- Holds the root of a lamp boom at a submersible's bow.
- Datum: the level top of a girder 100 mm wide, to which the part is welded. The girder's edges are rounded to 24 mm, so the flat is 52 mm wide.
- The boom is a round tube, 40 mm outside and 20 mm inside. It butts squarely against the part, level, with its axis 90 mm up. It points forward and 34° inward from the girder's line, and starts over the girder's middle.
- The boom reaches 1380 mm, weighs 10.4 kg and has a 3 kg lamp near its tip. Allow three times the weight for slamming.
- The lamp's 6 mm cable enters the boom from behind, through this part.
- Seawater all round, and four needed each year.

The boom's moment is 10.4 × 9.81 × 0.69 + 3 × 9.81 × 1.35 = 110 N m, or 330 N m in a slam. It bends the post across its thickness, so thickness matters most. A plate 80 mm wide and 20 mm thick has a modulus of 5333 mm³ and sees 62 MPa. A 300 N push on the tip, on top of the dead weight, makes 98 MPa, which 316 also stands.

Width and height come from the weld round the 40 mm tube. The plate is 80 mm wide and 130 mm high, so 20 mm of face shows at each side of the tube and above it.

The foot is wider than the flat. Turned 34°, it spans 78 mm across the girder, and its lower corners hang over the rounded edges, the outer rear one about 9 mm clear. Only some 58 mm of its width bears, with a modulus of 3867 mm³, so the two loads make 85 and 136 MPa there. 316 yields at about 205 MPa and stands both, but the gaps would be crevices in seawater. So they are filled with weld from both faces and the ends, in 316L filler and up to 9 mm deep, and the foot is then welded all round, which shuts the sea out. The two stresses count no strength in the filling. A foot that stood wholly on the flat could be only 49 mm wide, off the plate's middle, with the blank turned over for the other side. The push would make 160 MPa there, which 316 stands with less in hand, so the wide foot stays.

A 16 mm hole on the boom's axis passes the 6 mm cable. It is smaller than the tube's 20 mm bore, so the tube's end bears on solid plate all round. The blank is laser-cut with 3 mm corners and drilled in a jig.

CAD program (CadQuery, mm):

```python
"""Boom post, drawn lying flat and centred: y is up, the girder's top is at y = -65, and the boom butts on the face at z = 20."""

import cadquery as cq

FRAME_TOP = 1430
LAMP_BOOM_AT = (1170, 1145, 1520)
BOOM_POST = (80, 20)


def make_boom_post():
    """The bare plate. Its foot overhangs the girder's rounded edges; weld, not drawn here, fills the gaps."""
    return (
        cq.Workplane("XY")
        .box(BOOM_POST[0], LAMP_BOOM_AT[2] - FRAME_TOP + 40, BOOM_POST[1], centered=(True, True, False))
        .edges("|Z")
        .fillet(3)
        .faces(">Z")
        .workplane(origin=(0, 0, 0))
        .pushPoints([(0, (LAMP_BOOM_AT[2] - FRAME_TOP - 40) / 2)])
        .hole(16)
    )


result = make_boom_post()
```
